A tall utility cabinet has a pair of full-height doors, one hung on each side. Each lies over the front of the cabinet. Measure from the door's lower hinge corner, on its inner face.

- The cabinet's centreline is 272.5 mm across; the two doors need about 3 mm between them.
- The plinth's upper edge is 2 mm below the corner, and the cabinet's top is 1,618 mm above it.
- Three hinge cups, 26 mm across and 9 mm deep, are centred 17 mm across at heights 98, 808 and 1,518. Each has two 4 mm screws, 38 mm apart and 23 mm across, entering 9 mm.
- A handle takes two 4 mm countersunk screws from inside, at heights 744 and 872, 241 mm across. It may be pulled with 100 N.
- At most 4.5 kg, with wipe-clean faces and edges, in damp rooms.
- 60,000 a year, half of them left-hand; fewer different pieces means less stock.

The opening gives the outline. At 271 mm wide the door stops 1.5 mm short of the centreline, and at 1,616 mm high it clears the cabinet's top by 2 mm, as it does the plinth.

I use 12 mm MDF with melamine faces: 1,616 x 271 x 12 mm at 750 kg/m³ is 3.9 kg, while 16 mm would be 5.3 kg. It must be the moisture-resistant grade: the bores and screw holes bare the core, and ordinary MDF swells in damp rooms. All four edges show and get wiped, so the board is cut 1 mm smaller each way for a 0.5 mm band all round.

The thin board makes the cup bores critical. They are flat-bottomed and 9.5 mm deep, which clears the cup by 0.5 mm and leaves 2.5 mm of face. The cup screws get 2.8 mm pilots of the same depth. The handle holes go through at 4.5 mm, countersunk inside.

All the drilling is done from the inner face and is symmetrical about mid-height. Turned end for end, the same door hangs on the other side, so one piece covers both hands.

The part in CadQuery (millimetres):

```python
"""Door."""

import cadquery as cq

BOARD = 12
BAND = 0.5  # edge band, all round the door; DOOR_L and DOOR_W include it
SCREW_HEAD_D = 8
CLEAR_D = 4.5
PILOT_D = 2.8
PILOT_DEPTH = 9.5
DOOR_L = 1616
DOOR_W = 271
HANDLE_PITCH = 128
HANDLE_INSET = 30
HINGE_PITCH = 710
CUP_D, CUP_DEPTH, CUP_INSET, CUP_SCREW_PITCH, CUP_SCREW_OFFSET = 26, 9.5, 17, 38, 6
HINGE_OFFSETS = (-HINGE_PITCH, 0, HINGE_PITCH)
CUP_BORES = [(DOOR_L / 2 + h, CUP_INSET) for h in HINGE_OFFSETS]
CUP_HOLES = [(x + s * CUP_SCREW_PITCH / 2, y + CUP_SCREW_OFFSET) for x, y in CUP_BORES for s in (-1, 1)]
HANDLE_HOLES = [((DOOR_L + s * HANDLE_PITCH) / 2, DOOR_W - HANDLE_INSET) for s in (-1, 1)]

# a board lies flat, its upper face at z = 0
door = (
    cq.Workplane("XY", origin=(BAND, BAND, -BOARD))
    .box(DOOR_L - 2 * BAND, DOOR_W - 2 * BAND, BOARD, centered=False)
    .faces(">Z")
    .workplane(origin=(0, 0, 0))
    .pushPoints(CUP_BORES)
    .hole(CUP_D, CUP_DEPTH)
    .pushPoints(CUP_HOLES)
    .hole(PILOT_D, PILOT_DEPTH)
    .pushPoints(HANDLE_HOLES)
    .cskHole(CLEAR_D, SCREW_HEAD_D, 90)
)

result = door
```
